Two 4.5 mm thick side plates hold a small camera at the nose of a quadcopter, and this part keeps their upper rims 23.5 mm apart. An M2 × 8 screw comes through each plate into its end. Its axis runs parallel to the camera's tilt axis, 14.4 mm from it and 22.5° aft of vertical. The camera turns beneath it from 5° down to 45° up, and the top of its body is 10 mm from the tilt axis. Knocks to the nose push the plates together or apart. The craft is built 1,500 times a year.

The camera limits the thickness. It comes closest at 5° down, where the tie's axis is 14.4 × cos 27.5° = 12.8 mm from the tilt axis, measured square to the camera's top. That leaves 2.8 mm for the tie's radius. I make it 3.6 mm round, which keeps nearly 1 mm clear.

It is turned from 6061-T6 bar to 23.5 mm and anodised. The length sets the gap between the plates, so the ends are faced square, with a 0.2 mm chamfer.

Each end is tapped M2, 5 mm deep. The screws enter 3.5 mm after passing the plates, so they clamp before they reach the thread's end. The wall round the thread is 0.8 mm. The 1.6 mm tapping bore runs right through, which leaves a 1 mm wall along the middle 13.5 mm.

CAD program (CadQuery, mm):

```python
"""Cage tie."""

import cadquery as cq

PITCH = {2: 0.4, 2.5: 0.45, 3: 0.5}
rail_y = 14  # from the craft's centreline to the middle of each side plate's thickness
cheek_t = 4.5
cheek_in = rail_y - cheek_t / 2
tie_d = 3.6
tie_thread = 5
standoff_chamfer = 0.2


def spacer(outside, length, d, thread):
    """A turned spacer on z = 0, tapped at both ends; outside is its plain chamfered body's diameter."""
    return (
        cq.Workplane("XY")
        .circle(outside / 2)
        .extrude(length)
        .edges("%CIRCLE")
        .chamfer(standoff_chamfer)
        .faces(">Z")
        .workplane(origin=(0, 0, length))
        .cboreHole(d - PITCH[d], d, thread)
        .faces("<Z")
        .workplane(origin=(0, 0, 0))
        .hole(d, thread)
    )


def make_cage_tie():
    return spacer(tie_d, 2 * cheek_in, 2, tie_thread)


result = make_cage_tie()
```
